Design the bar that ties a small satellite's front frame to its rear one and closes the end of its board stack. Four per satellite, one satellite a year, all alike if possible.

From the cube's centre, with y along the bar and z toward the nearest end panel:

- Frames meet the bar at y = ±42.4, with M2.5 screws along y at x 37, z 44.6.
- Panels lie at x = 48.4 and z = 48.4. The end panel's M2.5 screws are at x 44, y ±38.
- The stack ends at z = 40. Its 3 mm rods stand at x 36.5, y ±30.5, and their M3 nuts need a socket.
- A coil behind the end panel reaches x = 31.5.
- One of the four carries an antenna: M2.5 screws at x 45, y ±13.5, and a 3.5 mm bead on its cable at x 45, y 0.
- Another holds a magnet, 4 mm across and 2 mm thick, glued in at x 45, y 0.

A tether bracket can load one end-panel screw with 238 N. The rib also has to earth the stack to the frames.

The bar has to reach two rods that stand well inboard of the panel, yet stay clear of the coil. So it is a C in plan: a 7 mm wide, 8.4 mm high spine with a lug at each end reaching in to x = 33, 1.5 mm short of the coil.

Under each nut the lug is milled down to 3 mm. That leaves 5.4 mm up to the panel for nut and rod end, and open space for the socket. The outer 6.4 mm of each end stays full height, which gives the frame screw its thread.

All four ribs get the antenna's two threads and a 4.1 mm hole for the bead or the magnet, so there is one piece to program and no wrong place to fit it. The hole leaves 1.35 mm of wall on its thinner side.

It is 6061-T6, milled from flat bar in two set-ups. The end threads are drilled in a jig. Anodise is masked off ends, lugs and threads for earthing.

CAD program (build123d, mm):

```python
"""Cross rib."""

from build123d import *

SCREW = 2.5
CUBE = 100
HALF = CUBE / 2
BOARD_T = 1.6
INNER = HALF - BOARD_T
SCREW_U = 44
SCREW_V = 38
POST, RAIL, LEDGE, WINDOW_R = 7, 8.4, 1, 3
FRAME_IN = INNER - POST
STACK_END = INNER - RAIL
RIB_END = FRAME_IN + LEDGE
RIB_SCREW_X, RIB_SCREW_Z = 37, 44.6
LUG_T, LUG_X, LUG_Y, BOSS_Y = 3, 33, 26, 36
ROD_CLEAR = 3.2
ROD_X, ROD_Y = 36.5, 30.5
ANTENNA_X = 45
FEED_HOLE = 4.1
CLAMP_SCREW_Y = 13.5


def outline(corners):
    """A face through corners (x, y, radius)."""
    with BuildSketch(mode=Mode.PRIVATE) as sketch:
        Polygon(*[c[:2] for c in corners], align=None)
        for x, y, radius in corners:
            if radius:
                fillet(sketch.vertices().sort_by_distance((x, y, 0))[0], radius)
    return sketch.sketch


with BuildPart() as rib:
    with BuildSketch(Plane.XY.offset(STACK_END)):
        half = [(INNER, RIB_END, 0), (LUG_X, RIB_END, 0), (LUG_X, LUG_Y, WINDOW_R), (FRAME_IN, LUG_Y, WINDOW_R)]
        add(outline(half + [(x, -y, r) for x, y, r in reversed(half)]))
    extrude(amount=RAIL)
    with BuildSketch(Plane.XY.offset(STACK_END + LUG_T)):  # room for the rod nuts and their socket
        with Locations((FRAME_IN - BOSS_Y / 2, 0)):
            RectangleRounded(BOSS_Y, 2 * BOSS_Y, WINDOW_R)
    extrude(amount=RAIL, mode=Mode.SUBTRACT)
    for x, y, d in ((ROD_X, ROD_Y, ROD_CLEAR), (SCREW_U, SCREW_V, SCREW), (ANTENNA_X, CLAMP_SCREW_Y, SCREW)):
        with Locations((x, y, INNER), (x, -y, INNER)):
            Hole(d / 2)
    with Locations((ANTENNA_X, 0, INNER)):  # for the antenna lead or the magnet
        Hole(FEED_HOLE / 2)
    with Locations(Pos(RIB_SCREW_X, 0, RIB_SCREW_Z) * Rot(90, 0, 0)):
        Cylinder(SCREW / 2, 2 * RIB_END, mode=Mode.SUBTRACT)

result = rib.part
```
